This is the straight middle of a robot's forearm. It bridges two metal spigots on one axis, each 103.76 mm across and 36 mm long, whose shoulders are 541.2 mm apart. Each spigot has one M3 thread, 18 mm from its shoulder, both on the same side; countersunk screws there lock the ends.

The elbow's shoulder is 112 mm across, and nothing should stand out beyond it. Two power wires and a signal cable run through the inside.

At full load the elbow end sees 260 Nm of bending, and the whole length up to 80 Nm of twist. Every gram here also loads the elbow and shoulder motors. The outside is splashed with coolant. 1,500 a year.

Round, straight and open at both ends: that is a stock tube, so no casting die is needed. I take drawn 6061-T6, 110 mm outside and 104 mm inside, sawn to 541.2 mm.

The 3 mm wall gives a section modulus of 26,300 mm³, so bending causes 260,000 / 26,300 = 10 MPa. Even three times that beside a screw hole is harmless. The tube weighs about 1.5 kg.

At its nominal size the bore leaves 0.12 mm all round each spigot for adhesive. Drawn tube commonly strays by 0.2 mm in diameter, and by more in the bore if it is bought by outside and wall, so a spigot might not go in. The order therefore names the bore, 104.0 to 104.3 mm, which leaves 0.12 to 0.27 mm. Over 36 mm of length the bending shears the bond by 260 / (π × 0.052² × 0.036) = 0.85 MPa, which a structural epoxy bears easily. Welding would soften the T6 temper and warp the ends.

One countersunk hole near each end, drilled in a jig, clocks the neighbours to each other and locks the joint should the bond fail. A bonding jig sets the final length, so the saw cut may be up to 0.5 mm short, but never long: a long tube would hold the shoulders apart. The drilling jig sets the two holes 505.2 mm apart, whatever the cut.

The model, in OpenSCAD:

```openscad
// Forearm tube.

$fn = 192;

FOREARM_LENGTH = 728.7;
WRIST_BRANCH = 72;
SCREW_CLEARANCE = 3.4;  // M3
COUNTERSINK = 6.8;
CLAMP_W = 14;
SLIDE_W = 5;

NECK_Z = CLAMP_W / 2 + 0.5;
REBATE_Z = NECK_Z + SLIDE_W;

FOREARM_R = 55;
FOREARM_WALL = 3;
SPIGOT_R = FOREARM_R - FOREARM_WALL;
SPIGOT_L = 36;
TUBE_SCREW_ANGLE = 180;  // one screw clocks and locks each bonded end
BEND_X = 100;
FOREARM_L = FOREARM_LENGTH - BEND_X - WRIST_BRANCH;
COLLAR_Z = REBATE_Z + 3;
TUBE_L = FOREARM_L - COLLAR_Z;

eps = 0.5;

module sleeve(inner, outer, h) {
    difference() {
        cylinder(r = outer, h = h);
        translate([0, 0, -eps])
            cylinder(r = inner, h = h + 2 * eps);
    }
}

// Countersunk through hole; its mouth lies at z = 0, with z pointing out of the metal.
module screw_hole() {
    mouth = COUNTERSINK / 2 + eps;
    translate([0, 0, -FOREARM_WALL - eps])
        cylinder(d = SCREW_CLEARANCE, h = FOREARM_WALL + eps);
    translate([0, 0, eps - (mouth - 1)])
        cylinder(r1 = 1, r2 = mouth, h = mouth - 1);
}

difference() {
    sleeve(SPIGOT_R, FOREARM_R, TUBE_L);
    for (z = [SPIGOT_L / 2, TUBE_L - SPIGOT_L / 2])
        rotate([0, 0, TUBE_SCREW_ANGLE])
            translate([FOREARM_R - 0.1, 0, z])
                rotate([0, 90, 0])
                    screw_hole();
}
```
